Design the winding of one tooth in a 24-tooth, three-phase motor for a robot joint. Eight such coils in series form a phase, and the phases join in star.

The tooth is 2.1 mm wide and 25 mm long, with 0.1 mm of insulation on its sides and ends. Measured from the motor's axis, the coil has room between radii 20.7 and 28.6 mm. The next tooth stands 15° away. Beyond the core's front end a turning plate passes at 2.7 mm. Connections are made at the rear end, near the slot bottom.

- Each turn adds 80 µWb to its phase's linkage, with 14 pole pairs.
- At 720 rpm the voltage between phases must stay below 36 V.
- At 4.5 A sine peak the cold motor may lose 55 W at most.
- The copper may reach 140 °C.
- 36,000 coils a year.

Voltage sets the turns. At 720 rpm each turn gives 8 × 80 µWb × 1,056 rad/s × √3 = 1.17 V between phases, so 30 turns give about 35 V and 31 would pass 36 V.

The wire is enamelled copper, 0.45 mm, laid by a needle winder that bends it round the tooth. Two layers of 15 turns at 0.5 mm pitch take 7.7 mm of the tooth's height. The first layer runs outward and the second comes back, so both ends finish at the slot bottom on the rear side, where the links are made.

A turn is about 61 mm long, so a coil has 1.8 m of wire and 0.20 Ω. A phase has 1.6 Ω, and the loss is 1.5 × 4.5² × 1.6 = 49 W. About 1.3 mm stays free between neighbouring coils at the slot bottom. The end turns are half circles that stand 2.2 mm off the core, 0.5 mm short of the turning plate.

The part in FreeCAD (millimetres):

```python
"""Coil. The wire round a tooth that points along z; both ends lie at -x, the motor's rear.

z = 0 lies 20.8 from the motor's axis, and x = 0 halfway along the core.
"""

import math
import FreeCAD as App
import Part
from FreeCAD import Vector

STACK_L = 25
TOOTH_W = 2.1
INSULATION = 0.1
WIRE_D, WIRE_PITCH, LAYER_TURNS = 0.45, 0.5, 15  # a stock wire: 3.2 ohm cold between phases
COIL_STRAIGHT = STACK_L + 2 * INSULATION
INNER_LAYER_R = TOOTH_W / 2 + INSULATION + WIRE_D / 2
OUTER_LAYER_R = INNER_LAYER_R + WIRE_PITCH


def coil_sides():
    """The (y, z) of each straight of a coil's wire: out along the tooth in the first layer, back in the second."""
    levels = [WIRE_D / 2 + k * WIRE_PITCH / 2 for k in range(2 * LAYER_TURNS)]
    sides = [(INNER_LAYER_R, z) for z in levels] + [(OUTER_LAYER_R, z) for z in reversed(levels)]
    return [(-radius * (-1) ** k, z) for k, (radius, z) in enumerate(sides)]


path = []
last = None
for y, z in coil_sides():
    x = math.copysign(COIL_STRAIGHT / 2, y)
    start, end = Vector(x, y, z), Vector(-x, y, z)
    if last:
        # a half turn round the end of the tooth
        bend_r = (start - last).Length / 2
        middle = (last + start) * 0.5 + Vector(math.copysign(bend_r, x), 0, 0)
        path.append(Part.Arc(last, middle, start).toShape())
    path.append(Part.LineSegment(start, end).toShape())
    last = end

y, z = coil_sides()[0]
section = Part.Circle(Vector(-COIL_STRAIGHT / 2, y, z), Vector(1, 0, 0), WIRE_D / 2)
coil = Part.Wire(path).makePipeShell([Part.Wire([section.toShape()])], True, False)

result = coil
Part.show(result)
```
